- The swinging grip by which one hand carries a 17 kg machine. 400 a year.
- Datum: the pivot axis, in mm. The bail folds forward into a pocket in the roof.
- Pocket: side walls 100 apart; rear edge 7.5 behind the axis, front edge 58.5 ahead; rim 7 above the axis, floor 10 below.
- Pivots: two spring pins of 4 mm, pressed into the bail and turning in the side walls.
- Folded, it lies flush with the rim on two bumpers, 3 high, 50 ahead of the axis and 29.5 either side of the middle.
- It swings up 90° and a little more, until it meets the rim's rear edge.
- Load: 1.5 times the weight, 250 N, straight up at the middle of the grip.
- Bare hands; rooms of -10 to 50 °C.

The pocket and the hand set this shape, not strength. An average man's four fingers take about 80 mm and a large hand's about 90. A bail for the brief's pocket of 100 mm, 1 mm clear of each wall and with arms of 13 mm, would leave them 72 mm, and many would carry the machine on three. So the bail is 126 mm wide, which leaves 100 mm for the fingers. It doesn't go into a pocket of 100 mm: the pocket's designer is asked to set the side walls 128 mm apart, which keeps the 1 mm on each side, and to make the roof's opening and the rim round it 28 mm wider too. Until that is settled, the bail must not be made. Raised, the grip's inner face stands 35 mm above the rim.

The grip is 15 x 14 mm. Under 250 N, over 113 mm between the arms' middles, it sees 250 x 113 / 4 / 525 = 13 MPa, little for 6061-T6.

It is milled from plate, because a bar this thick would crack if bent round the 6 mm inside corners. It is then polished.

- Inner edges are rounded by 2 mm, where the fingers pull.
- The arms' ends are rounded to 7 mm about the pivot, so they turn 0.5 mm clear of the rear edge.
- The 4 mm pin holes keep 5 mm of metal round them.
- At 14 mm thick, the arms lie flush when folded and stop at 94° when raised.

The part in OpenSCAD (millimetres):

```openscad
// Handle bail.

$fn = 96;

BAIL_W = 126;
BAIL_REACH = 57.5;
BAIL_T = 14;
BAIL_ARM = 13;
BAIL_GRIP = 15;
BAIL_CORNER = 4;
BAIL_EDGE = 2;
BAIL_CROOK = 6;
PIVOT_D = 4;

eps = 0.01;

module bail_plan() {
    hull() {
        translate([-BAIL_W / 2, BAIL_CORNER - BAIL_REACH])
            square([BAIL_W, BAIL_REACH - BAIL_CORNER + BAIL_T / 2]);
        for (s = [-1, 1])
            translate([s * (BAIL_W / 2 - BAIL_CORNER), BAIL_CORNER - BAIL_REACH])
                circle(BAIL_CORNER);
    }
}

// half section of the opening, flared at both faces to round the bail's inner edges
module half_flare(r) {
    x = r + BAIL_EDGE;
    z = BAIL_T / 2 - BAIL_EDGE;
    step = 360 / $fn;
    polygon(concat(
        [[0, -BAIL_T / 2 - eps], [x, -BAIL_T / 2 - eps]],
        [for (a = [270 : -step : 180]) [x + BAIL_EDGE * cos(a), -z + BAIL_EDGE * sin(a)]],
        [for (a = [180 : -step : 90]) [x + BAIL_EDGE * cos(a), z + BAIL_EDGE * sin(a)]],
        [[x, BAIL_T / 2 + eps], [0, BAIL_T / 2 + eps]]
    ));
}

module flare(r) {
    half_flare(r);
    mirror([1, 0]) half_flare(r);
}

module opening() {
    half_w = BAIL_W / 2 - BAIL_ARM;
    crook_x = half_w - BAIL_CROOK;
    crook_y = BAIL_GRIP - BAIL_REACH + BAIL_CROOK;

    // between the arms
    translate([0, BAIL_T / 2 + eps, 0])
        rotate([90, 0, 0])
            linear_extrude(BAIL_T / 2 + eps - crook_y)
                flare(half_w);

    // along the grip
    translate([0, crook_y, 0])
        rotate([90, 0, 90])
            linear_extrude(2 * crook_x, center = true)
                flare(BAIL_CROOK);

    // crooks
    for (s = [-1, 1])
        translate([s * crook_x, crook_y, 0])
            rotate_extrude()
                half_flare(BAIL_CROOK);
}

// knuckles, drilled through for the spring pins
module knuckle_cut() {
    rotate([90, 0, 90])
        linear_extrude(BAIL_W + 2, center = true) {
            difference() {
                translate([0, -BAIL_T / 2 - 1])
                    square([BAIL_T, BAIL_T + 2]);
                circle(BAIL_T / 2);
            }
            circle(PIVOT_D / 2);
        }
}

difference() {
    linear_extrude(BAIL_T, center = true)
        bail_plan();
    opening();
    knuckle_cut();
}
```
